- Closes the battery bay in the belly of a toy robot, flush with the glossy blue skin around it.
- Datum: a line along the belly. "Along" runs rearward from its origin, "up" is square to it into the body. The skin bulges up to about 2.4 mm below the line.
- Opening: from 2.0 to 58.9 along; 28.4 wide as far as 42, then narrowing evenly to 13.3. The bay's structure begins 3.8 up.
- The front wall has a slot 14.4 wide, from 2.3 to 4.4 up, reaching 2.8 ahead of the opening.
- An M2.5 nut is held at 53.6 along, from 7.4 to 9.4 up.
- The cell, 25 x 37 x 6, starts at 3 along. Its underside must rest 3.7 up; foam presses it down.
- Opens only with a tool, and the fastener must stay with the door.
- 60,000 a year.

One screw is enough if the other end hooks in. A tongue 14 mm wide, 2.8 long and 1.3 thick enters the front slot, which is high enough to let the door swing shut.

I mould the door in the same ABS as the belly, cut from the same surface, with a 2 mm skin. A 1.3 mm rim stiffens its edge. Two ribs, 33 mm long and 6 mm either side of the middle, carry the cell at 3.7 mm.

The screw's head is sunk to 2.2 mm up and bears on 1.5 mm of plastic. The hole is 2.1 mm, for an M2.5 x 8 screw waisted to 1.8 mm over 4.8 mm below its head. The thread is driven through the hole once; after that the waist turns and slides freely. The screw can back out 4.8 - 1.5 = 3.3 mm, and it leaves the nut after 2.8, so the door opens with its screw still in it.

The model, in build123d:

```python
"""Battery door."""

import math
from functools import cache
from build123d import *

WALL, THIN_WALL, RIB = 2.0, 1.5, 1.3
DRAFT = 1.0
SHELL_DRAFT = 1.5
LIP_H = 1.4
LIP_IN = 1.1
UNDER = -LIP_H - 0.2  # where rooms begin
TORSO = (
    (174, 140, 174, 142.5, 1.2, 0.56, 0.56, 0.5), (169, 137.5, 169, 144.5, 4, 0.58, 0.58, 0.5), (150, 134, 150, 148.5, 7.5, 0.62, 0.66, 0.55),
    (105, 126, 105, 156, 13, 0.62, 0.7, 0.58), (72, 118, 72, 160.5, 18.5, 0.62, 0.7, 0.58), (52, 112, 54, 163, 25, 0.65, 0.7, 0.56),
    (28, 106.5, 34, 168, 33.5, 0.7, 0.7, 0.53), (0, 104, 12, 174, 37.5, 0.75, 0.7, 0.5), (-28, 106.5, -10, 177.5, 36, 0.76, 0.69, 0.48),
    (-54, 113, -24, 180, 31.5, 0.75, 0.66, 0.46), (-71, 130, -34, 182, 27, 0.72, 0.63, 0.44), (-76, 152, -41, 184, 21.5, 0.7, 0.63, 0.46),
    (-80, 170, -47, 188, 17, 0.68, 0.63, 0.49), (-88, 182, -52, 193, 15.5, 0.65, 0.63, 0.5), (-97, 198, -55, 204, 15, 0.64, 0.62, 0.5))
BAY_AT, BAY_TILT = (0, 104), 10
BAY_Z = (3.7, 12.5)
DOOR_Y, DOOR_X, DOOR_TAPER_Y, DOOR_SCREW_Y = (2.4, 58.6), (14, 6.5), 42, 53.6
DOOR_TONGUE_W = 14
DOOR_TONGUE_L = 2.8
DOOR_TONGUE_Z = 2.4
DOOR_SCREW = (2.5, 5, 2.1, 0.4)
DOOR_HOLE_D = 2.1
CELL = (25, 37, 6)
CELL_Y = 3
SHIN_ROWS = [(22, -7, 38, 19.5, 5, 0.7, 0.5), (36, -10, 38, 20.5, 5.5, 0.7, 0.5), (48, -12.5, 37, 20.5, 5.5, 0.72, 0.5), (60, -15, 33, 19.5, 5.5, 0.74, 0.5),
             (72, -18, 26, 18, 5.5, 0.76, 0.5), (82, -21.5, 19, 18, 5, 0.78, 0.5), (91, -25.5, 14, 18.5, 4.5, 0.8, 0.5)]
SHIN = tuple((y0, z, y1, z, *rest) for z, y0, y1, *rest in SHIN_ROWS)


def faired(stations, count):
    """Stations at even steps, on curves through the given ones that never overshoot them."""
    steps = [math.dist(a[:5], b[:5]) for a, b in zip(stations, stations[1:])]
    rates = [[(v - u) / h for u, v in zip(a, b)] for a, b, h in zip(stations, stations[1:], steps)]
    slopes = [rates[0], *([2 * p * q / (p + q) if p * q > 0 else 0 for p, q in zip(a, b)] for a, b in zip(rates, rates[1:])), rates[-1]]
    out = []
    for i in range(count):
        s, k = i * sum(steps) / (count - 1), 0
        while k < len(steps) - 1 and s > steps[k]:
            s, k = s - steps[k], k + 1
        t, h = s / steps[k], steps[k]
        out.append([(1 + 2 * t) * (1 - t) ** 2 * a + t * (1 - t) ** 2 * h * p + t * t * (3 - 2 * t) * b + t * t * (t - 1) * h * q
                    for a, b, p, q in zip(stations[k], stations[k + 1], slopes[k], slopes[k + 1])])
    return out


def inset(stations, depth):
    """The stations moved in by depth, square to the surface, each with the draft that its two ends need."""
    rows = [(Vector(0, *s[0:2]), Vector(0, *s[2:4]), s[4]) for s in stations]
    out = []
    for k, ((a, b, half), (*_, full_a, full_b, mid)) in enumerate(zip(rows, stations)):
        (a0, b0, h0), (a1, b1, h1) = rows[max(k - 1, 0)], rows[min(k + 1, len(rows) - 1)]
        across = (b - a).normalized()
        inward = [Vector(1, 0, 0).cross(run).normalized() for run in (a1 - a0, b1 - b0)]
        inward = [n * math.copysign(1, way * n.dot(across)) for n, way in zip(inward, (1, -1))]
        run = (a1 - a0) * (1 - mid) + (b1 - b0) * mid
        run -= across * run.dot(across)
        swell = (h1 - h0) / run.length
        shift = (inward[0] * (1 - mid) + inward[1] * mid).dot(run.normalized()) * depth
        half += swell * shift - depth * math.hypot(1, swell)
        a, b = a + inward[0] * depth, b + inward[1] * depth
        if half > 0.8 and (b - a).dot(across) > 2:
            out.append((a, b, half, full_a, full_b, mid, [math.tan(math.radians(SHELL_DRAFT)) / max(abs(n.dot(across)), 0.3) for n in inward]))
    return out


def rounded_section(a, b, half, full_a, full_b, mid, lean, start):
    """Half a section from a over the widest line to b. Fullness 0.55 is an ellipse, 1 nearly square."""
    up, across, ridge = Vector(1, 0, 0), (b - a).normalized(), a + (b - a) * mid
    ends = [[end + (up + across * slope) * x for x in (start, full * half)] for end, slope, full in ((a, lean[0], full_a), (b, -lean[1], full_b))]
    crown = [ridge + (end - ridge) * min(full, 0.92) + up * half for end, full in ((a, full_a), (b, full_b))]
    return Edge.make_bspline([*ends[0], *crown, *ends[1][::-1]], [0, 0, 0, 0, 0.5, 0.5, 1, 1, 1, 1], 3)


def bevelled_section(a, b, half, bevel, full_b, mid, lean, start):
    """Half a section with a flat front at a, a bevel, a flat side and a round back at b."""
    up, across, deep = Vector(1, 0, 0), (b - a).normalized(), (b - a).length
    front = [(x, lean[0] * x) for x in (start, half / 3, half - bevel - 1, half - bevel)]
    side = [(half - bevel + 0.7, 1.4), (half - 0.7, bevel), (half, bevel + 0.8), (half, bevel + 2), (half, deep * mid), (half, deep * (mid + (1 - mid) * full_b))]
    back = [(x, deep - lean[1] * x) for x in (full_b * half, start)]
    return Edge.make_bspline([a + up * x + across * v for x, v in front + side + back], [0, 0, 0, *range(10), 9, 9, 9], 3)


@cache
def hull(stations, depth=0.0):
    """The half of a sculpted body on +x, depth under its skin. Skins end at x = 0; rooms, which are cut away, run on past it."""
    end = 0 if depth <= LIP_IN else UNDER
    section = bevelled_section if stations is SHIN else rounded_section
    curves = [section(*row, end - 0.4) for row in inset(faired(stations, 2 * len(stations) + 2), depth)]
    with BuildPart() as body:
        add(Solid.make_loft([Wire([curve, Edge.make_line(curve @ 1, curve @ 0)]) for curve in curves]))
        split(bisect_by=Plane.YZ.offset(end))
    return body.part


def upright(y, d, z0, z1):
    """A round hole along z, centred on x = 0."""
    return Solid.make_cylinder(d / 2, z1 - z0, Plane((0, y, z0), x_dir=(-1, 0, 0), z_dir=(0, 0, 1)))


def from_above(corners, z0, z1):
    """A plan through corners (x, y), drawn from z0 to z1."""
    return Solid.extrude(Face(Wire.make_polygon([(x, y, z0) for x, y in corners])), (0, 0, z1 - z0))


@cache
def hollowed(form, *which):
    """The piece that a form (outside, room) stands for."""
    outside, room = form(*which)
    with BuildPart() as piece:
        add(outside)
        add(room, mode=Mode.SUBTRACT)
    return piece.part


BAY_PLACE = Pos(0, *BAY_AT) * Rot(BAY_TILT, 0, 0)


def door_plan(grow=0.0):
    """The half of the battery door on +x, from above."""
    return [(DOOR_X[0] + grow, DOOR_Y[0] - grow), (DOOR_X[0] + grow, DOOR_TAPER_Y + grow / 4), (DOOR_X[1] + 0.7 * grow, DOOR_Y[1] + grow)]


@cache
def door_form():
    """Cut from the belly, in the frame of the bay. Its tongue is hooked in at the front; it swings shut and is screwed at the back."""
    floor = BAY_Z[0]

    def belly(depth, grow, z0, z1):
        with BuildPart() as both:
            add(BAY_PLACE.inverse() * hull(TORSO, depth))
            add(from_above([(0, DOOR_Y[0] - grow), *door_plan(grow), (0, DOOR_Y[1] + grow)], z0, z1), mode=Mode.INTERSECT)
            mirror(about=Plane.YZ)
        return both.part

    with BuildPart() as tongue:
        with Locations((0, DOOR_Y[0] - DOOR_TONGUE_L, DOOR_TONGUE_Z)):
            Box(DOOR_TONGUE_W, DOOR_TONGUE_L + 1, floor - DOOR_TONGUE_Z, align=(Align.CENTER, Align.MIN, Align.MIN))
    with BuildPart() as outside:
        add([belly(0, 0, -6, floor), tongue.part])
        with BuildSketch(Plane.XY.offset(floor - THIN_WALL)):
            with Locations((0, DOOR_SCREW_Y)):
                Circle(DOOR_SCREW[1] / 2 + 0.2)
        extrude(amount=-8, taper=-DRAFT, mode=Mode.SUBTRACT)  # sinks the screw's head
    with BuildPart() as room:
        add([belly(WALL, -RIB, -6, floor + 1), belly(WALL, 1, DOOR_TONGUE_Z, floor + 1)])
        with BuildSketch(Plane.XY.offset(floor + 1)):
            with Locations((0, DOOR_Y[0])):
                Rectangle(DOOR_TONGUE_W, 2 * WALL)  # root of the tongue
            with Locations(*[(x, CELL_Y + CELL[1] / 2 - 2) for x in (-6, 6)]):
                Rectangle(RIB - 0.1, CELL[1] - 4)  # the cell lies on these
            with Locations((0, DOOR_SCREW_Y)):
                Circle(DOOR_SCREW[1] / 2 + THIN_WALL)
        extrude(amount=-8, taper=-DRAFT, mode=Mode.SUBTRACT)
        add(upright(DOOR_SCREW_Y, DOOR_HOLE_D, 0, floor + 1))
    return outside.part, room.part


result = hollowed(door_form)
```
